A ceiling hatch is unlatched from the floor by turning a flat steel key with a pole. This part sits on the key, inside the sliding bolt, and draws the bolt back.

Datum: the key's axis.

- Key: 10 × 3 mm, passes right through. At rest its 10 mm width lies along the bolt's travel.
- Pocket in the bolt: back wall 9 mm behind the axis, front wall 31 mm ahead, side walls 28.4 mm either way.
- Height free for the part: 4.6 mm.
- The bolt must move back at least 9 mm to clear its plate, and meets its end stop at 9.9 mm.
- The key turns 45° either way, and both ways must work.
- The bolt's spring pushes back with 9 N at rest and 19 N when drawn.
- Dry, -10 to 40 °C. 30,000 a year.

Two equal arms let the key turn either way. With round ends, the bolt's travel is the arm's length times sin 45°. An arm of 14 mm gives 9.9 mm: past the 9 mm needed, and as far as the bolt's stop.

The ends have a 9 mm radius, so the part touches the pocket's back wall at rest and no turn is lost there. The key's play in its slot does cost about 2.3°: with the key at 45° the bolt has moved about 14 mm × sin 42.7° = 9.5 mm, and it meets its stop a little later. Over its tips it measures 46 mm, inside the pocket's 56.8 mm.

The spring's torque is small, 19 N × 9.9 mm = 0.19 Nm. Once the bolt is at its stop, the part takes the hand's twist on the pole instead. Taken as 5 Nm, that bends the section through the key slot, with a modulus of 4 × (18³ - 10.4³) / (6 × 18) = 174 mm³, to 29 MPa. Glass-filled nylon bears about 100 MPa even when moist. The key's edges press harder, on the slot's long sides: at 100 MPa each needs a strip 1.5 mm wide, as 100 MPa × 4 mm × 1.5 mm × 8.5 mm = 5.1 Nm. To get it they sink in about 0.1 mm, which costs about 1° more of the turn and leaves the bolt 14 mm × sin 41.7° = 9.3 mm, still past the 9 mm needed. So a moulding in it is enough. It is 4 mm thick, and the 10.4 × 3.4 mm key slot leaves 3.8 mm of wall at its ends, which keeps the section even for moulding. Outline and slot have 0.5° of draft in the same direction.

The part in FreeCAD (millimetres):

```python
"""Cam.

The z axis is the key's, and +x points to the bolt's nose. z = 0 is the
hatch's upper face, 9.3 mm above the part's underside.
"""

import math

import FreeCAD as App
import Part
from FreeCAD import Vector

LATCH_Z = -8.5
BOLT_H = 10
BOLT_FLOOR = 4
CAM_ARM, CAM_R, CAM_T = 14, 9, 4
KEY_SLOT = (10.4, 3.4)
CAM_Z = LATCH_Z - BOLT_H / 2 + BOLT_FLOOR + 0.2


def rectangle(length, width, z):
    x, y = length / 2, width / 2
    return Part.makePolygon([
        Vector(-x, -y, z),
        Vector(x, -y, z),
        Vector(x, y, z),
        Vector(-x, y, z),
        Vector(-x, -y, z),
    ])


# the key slot widens upwards by half a degree a side
key_draft = 2 * CAM_T * math.tan(math.radians(0.5))
key_slot = Part.makeLoft(
    [
        rectangle(KEY_SLOT[0], KEY_SLOT[1], CAM_Z),
        rectangle(KEY_SLOT[0] + key_draft, KEY_SLOT[1] + key_draft, CAM_Z + CAM_T),
    ],
    True,  # solid
    True,  # ruled
)

# the outside narrows upwards by half a degree a side
top_r = CAM_R - CAM_T * math.tan(math.radians(0.5))
profile = Part.makePolygon([
    Vector(-CAM_R, -CAM_ARM, CAM_Z),
    Vector(CAM_R, -CAM_ARM, CAM_Z),
    Vector(top_r, -CAM_ARM, CAM_Z + CAM_T),
    Vector(-top_r, -CAM_ARM, CAM_Z + CAM_T),
    Vector(-CAM_R, -CAM_ARM, CAM_Z),
])
middle = Part.Face(profile).extrude(Vector(0, 2 * CAM_ARM, 0))
end = Part.makeCone(
    CAM_R, top_r, CAM_T, Vector(0, CAM_ARM, CAM_Z), Vector(0, 0, 1), 180
)
other_end = end.rotated(Vector(0, 0, 0), Vector(0, 0, 1), 180)

cam = middle.multiFuse([end, other_end]).removeSplitter().cut(key_slot)

result = cam
Part.show(result)
```
